This is the outer shell of the larger parcel door on an outdoor delivery robot, flush with the side and used many times a day in rain. From the opening's lower front corner, the opening is 571 mm long and 761 high, and its lower edge runs level for 341 mm, then climbs to 70 mm at the rear; two hinge leaves bolt to the door's front edge with M4 screws at heights of 101.5, 132.5, 581.5 and 612.5 mm, 11.5 mm behind the outer face, and a grip cup with a 40 x 129 mm body sits 495 mm back and 411 mm up. The frame leaves 21.5 mm of depth (21 mm at the sill, over the lowest 103 mm), stiffening sections are bonded to the inside, a soft seal pushes on the inner face with about 110 N in all, and 100 doors are needed a year.

A flat sheet this size would flap, and a moulding isn't worth a tool for 100 a year. The door is a pan in 1.5 mm 5052 aluminium, laser cut with all its holes, then folded on every edge and powder coated. The shell weighs about 2 kg, which spares the hinges.

The flanges are 20 mm deep over the face, which leaves 1.5 mm to the frame behind and 1 mm to the sill. The outline is 563 x 755 mm, with gaps of 4 mm at the upright edges and 3 mm above and below. The lower edge follows the opening's slope, so there are five flanges. They stop short of the corners, so nothing needs welding, and the inner face stays flat for the bonded sections and the seal. A hand grips their rims on the open door, and the laser leaves a cut edge sharp. So the blank's outline is broken by 0.3 mm on both sides before it is folded, which leaves 0.9 mm of flat on the rims.

The hinge screws pass through 4.5 mm holes in the front flange, out of sight. The cup's window is 40.4 x 129.4 mm: 0.2 mm of play all round, so the cup centres itself while its glue sets.

The model, in CadQuery:

```python
"""Cargo door.

x runs from the hinges to the rear, y inward and z up. The opening's lower front corner is at x = 57, z = 167, and the door's outer face at y = -305.
"""

import cadquery as cq

RIGHT = cq.Vector(0, 1, 0)
SIDES = (-1, 1)  # left, right
CLEAR = {3: 3.4, 4: 4.5, 5: 5.5, 6: 6.6, 8: 9, 10: 11}  # ISO 273 clearance holes
HALF = 305
EAVE = 928
THIN = 1.5
EDGE_BREAK = 0.3  # on the cut edges that a hand reaches
SILL_TOP = 167
GAP = 3
DOOR_TOP, DOOR_DEPTH = EAVE - GAP, 20
DOORS = {"cargo": (61, 624, SILL_TOP + GAP), "locker": (674, 938, 600)}
DOOR_KNEE, DOOR_RISE = 400, 70
PULL, PULL_INSET, PULL_Z = (36, 125), 72, {"cargo": 578, "locker": 770}
HINGE_L = {"cargo": 124, "locker": 66}
HINGE_Z = {"cargo": (222, 702), "locker": (612, 842)}
HINGE_PROUD = 8.5
HINGE_LEAF_Y = 20


def flange(a, b, out, fold, rise, t):
    """A flange folded on the edge a to b of a sheet's outer face; the bend adds 2 t along out."""
    run = b - a
    return (
        cq.Workplane(cq.Plane(origin=a, xDir=out, normal=run))
        .moveTo(-t, 0)
        .lineTo(0, 0)
        .tangentArcPoint((2 * t, 2 * t), relative=False)
        .lineTo(2 * t, rise)
        .lineTo(t, rise)
        .lineTo(t, 2 * t)
        .tangentArcPoint((0, t), relative=False)
        .lineTo(-t, t)
        .close()
        .extrude(run.Length)
    )


def leaf_screws(door):
    """Heights, from a hinge's foot, of the two screws in its door leaf."""
    return [HINGE_L[door] / 2 + side * HINGE_L[door] / 8 for side in SIDES]


def leaf_holes(door):
    """Places (y, z) of the hinge screws in the door's front flange."""
    return [(HINGE_LEAF_Y - HINGE_PROUD - HALF, z + dz) for z in HINGE_Z[door] for dz in leaf_screws(door)]


door = "cargo"

front, rear, low = DOORS[door]
foot = [(DOOR_KNEE, low), (rear, low + DOOR_RISE)] if door == "cargo" else [(rear, low)]
face = (
    cq.Workplane("XZ", origin=(0, -HALF, 0))
    .polyline([(front, low), *foot, (rear, DOOR_TOP), (front, DOOR_TOP)])
    .close()
    .offset2D(-2 * THIN, "intersection")
)
edges = face.edges().vals()
part = face.extrude(-THIN)

middle = cq.Vector((front + rear) / 2, -HALF, (low + DOOR_TOP) / 2)
for edge in edges:
    a, b = edge.startPoint(), edge.endPoint()
    if RIGHT.cross(b - a).dot(edge.Center() - middle) < 0:
        a, b = b, a
    along = (b - a).normalized()
    part = part.union(flange(a + along, b - along, RIGHT.cross(along), RIGHT, DOOR_DEPTH, THIN))

# The blank's whole outline is broken before folding; it is drawn on the flanges' rims only
part = part.faces(">Y").edges().filter(lambda rim: rim.Length() > 2 * THIN).chamfer(EDGE_BREAK)

pull = (
    cq.Workplane("XZ", origin=(rear - PULL_INSET, -HALF, PULL_Z[door]))
    .rect(PULL[0] + 4.4, PULL[1] + 4.4)
    .extrude(-THIN)
    .edges("|Y")
    .fillet(8.2)
)
screws = (
    cq.Workplane("YZ", origin=(front, 0, 0))
    .pushPoints(leaf_holes(door))
    .circle(CLEAR[4] / 2)
    .extrude(THIN)
)

result = part.cut(pull).cut(screws)
```
